This seal lies between the rear wall of a robot's base and the 4 mm steel plate that carries its connectors, and keeps dust and cleaning water out while 0.1 bar of purge air stays in. The plate measures 126 × 156 mm, with 8 mm lower and 18 mm upper corners, and covers a window of 106 × 136 mm centred behind it. Six M4 screws clamp it, 58 mm either side of the middle line, at mid-height and 60 mm above and below. The plate comes off for service, so the seal must stay in one piece when handled; 1,500 a year.

The rim between window and plate edge is only 10 mm wide, and the screws stand in it. A plain band inside the screws would have almost no room, so the band runs along the plate's edge and the screws pass through it.

The band is 4 mm wide and set in 0.2 mm from the edge. At each screw it widens into an ear round a 4.2 mm hole, with 3.1 mm of rubber on the inside and 2.7 mm on the outside. The holes also hold the gasket in place while the plate goes on.

The 0.2 mm is too little to hide the band. Rubber keeps its volume, so when it is squeezed from 1 to 0.8 mm the band spreads from 4 to about 5 mm, and its edge comes out some 0.3 mm beyond the plate. Before the die is made, the band must be set in 0.8 mm, which still leaves 2.1 mm of rubber outside the holes.

Nitrile sheet 1 mm thick, squeezed to about 0.8 mm, is firm enough for the screws to clamp through it. A steel-rule die cuts outline, window and holes in one stroke.

The part in CadQuery (millimetres):

```python
"""Panel gasket. y is the height above the base's mounting face; the plate's middle lies at x = 0, y = 100."""

import cadquery as cq

PANEL_W, PANEL_H, PANEL_MIDDLE = 126, 156, 100
PANEL_R, PANEL_TOP_R = 8, 18
PANEL_SCREWS = [(x, y) for x in (-58, 58) for y in (40, 100, 160)]

PANEL_SHEET = 1
PANEL_HOLE = 4.2
GASKET_W, GASKET_WEB, GASKET_INSET = 4, 3.1, 0.2
BLEND = 0.6


def panel(inset):
    """The panel's outline, drawn in by the inset, as a sheet."""
    return (
        cq.Workplane("XY")
        .center(0, PANEL_MIDDLE)
        .rect(PANEL_W - 2 * inset, PANEL_H - 2 * inset)
        .extrude(PANEL_SHEET)
        .edges("|Z and <Y")
        .fillet(PANEL_R - inset)
        .edges("|Z and >Y")
        .fillet(PANEL_TOP_R - inset)
    )


def bitten_corner(edge):
    """Whether an upright edge is a sharp corner between an ear and the opening's side."""
    x, y = abs(edge.Center().x), edge.Center().y
    # the ears' round ends run smoothly into their flanks at x = 58
    return x > 57.5 and abs(x - 58) > 0.1 and y > 34


ear_d = PANEL_HOLE + 2 * GASKET_WEB
ears = (
    cq.Workplane("XY")
    .pushPoints([(1.1 * x, y) for x, y in PANEL_SCREWS])
    .slot2D(0.2 * 58 + ear_d, ear_d)
    .extrude(PANEL_SHEET)
)

# The opening less the ears, with the corners that they leave rounded
opening = (
    panel(GASKET_INSET + GASKET_W)
    .cut(ears)
    .edges("|Z")
    .filter(bitten_corner)
    .fillet(BLEND)
)

result = (
    panel(GASKET_INSET)
    .cut(opening)
    .faces(">Z")
    .workplane(origin=(0, 0, 0))
    .pushPoints(PANEL_SCREWS)
    .hole(PANEL_HOLE)
)
```
